A 250 g safety lidar must look out through a slot in an inspection robot's body, and this part sets it at the right height on a steel bridge. Heights count from the bridge's top and lengths from the bridge's centre line: the slot is open from 70 to 102 mm, and the lid under it, 2 mm thick, must clear the lidar's housing, which is 54 mm high; the lidar's window lies 58 to 87 mm above its base, which is 52 mm long, 60 mm wide and centred 54 mm forward, with M4 threads 8 mm deep at 36 mm forward and 20 mm to either side. The bridge has M4 threads 36 mm forward and 40 mm to either side, and is flat up to 55 mm forward; the lidar is fitted from above before the body is closed, and later slides out forward, and 200 parts are needed a year.

Window and slot allow a base height between 70 − 58 = 12 mm and 102 − 87 = 15 mm; the lid lowers the upper limit to 70 − 2 − 54 = 14 mm. The part is a 36 x 96 mm block, laser cut from 6061 plate and drilled, with no face to machine.

It is 12.7 mm thick, a stock size of 6061. Rolled plate can come about 0.5 mm thin, and 12 mm plate, right on the lower limit, would then hide as much of the window's foot behind the lid; at 12.2 to 13.2 mm the 12.7 mm plate keeps both limits as bought.

All four holes lie on one line. The inner pair holds the lidar from below; 8.2 mm counterbores, 5 mm deep, sink the 4 mm screw heads so that the block still lies flat on the bridge. The outer pair, 40 mm from the middle, stands clear of the 60 mm wide lidar, so a driver reaches those screws from above while the body is open, and lidar and block go in together.

The front edge ends 54 mm forward, just short of the bridge's bend.

The part in CadQuery (millimetres):

```python
"""Lidar riser. The origin is on the bridge's top, 36 mm forward of its centre line, and x runs forward; CASTER_H, BRIDGE_TOP and LIDAR_Z count from the ground."""

import cadquery as cq

CLEAR = {2: 2.4, 2.5: 2.9, 3: 3.4, 4: 4.5, 5: 5.5, 6: 6.6, 8: 9}
CASTER_H = 104
BRIDGE_T = 4
BRIDGE_TOP = CASTER_H + BRIDGE_T
LIDAR_Z = 120.7  # on 12.7 mm plate, which may come 0.5 mm thin or thick

high = LIDAR_Z - BRIDGE_TOP
result = (
    cq.Workplane("XY")
    .box(36, 96, high, centered=(True, True, False))
    .edges("|Z")
    .fillet(5)
    .faces("<Z")
    .workplane(origin=(0, 0, 0))
    .pushPoints([(0, -40), (0, 40)])
    .hole(CLEAR[4])
    .pushPoints([(0, -20), (0, 20)])
    .cboreHole(CLEAR[4], 8.2, 5)
)
```
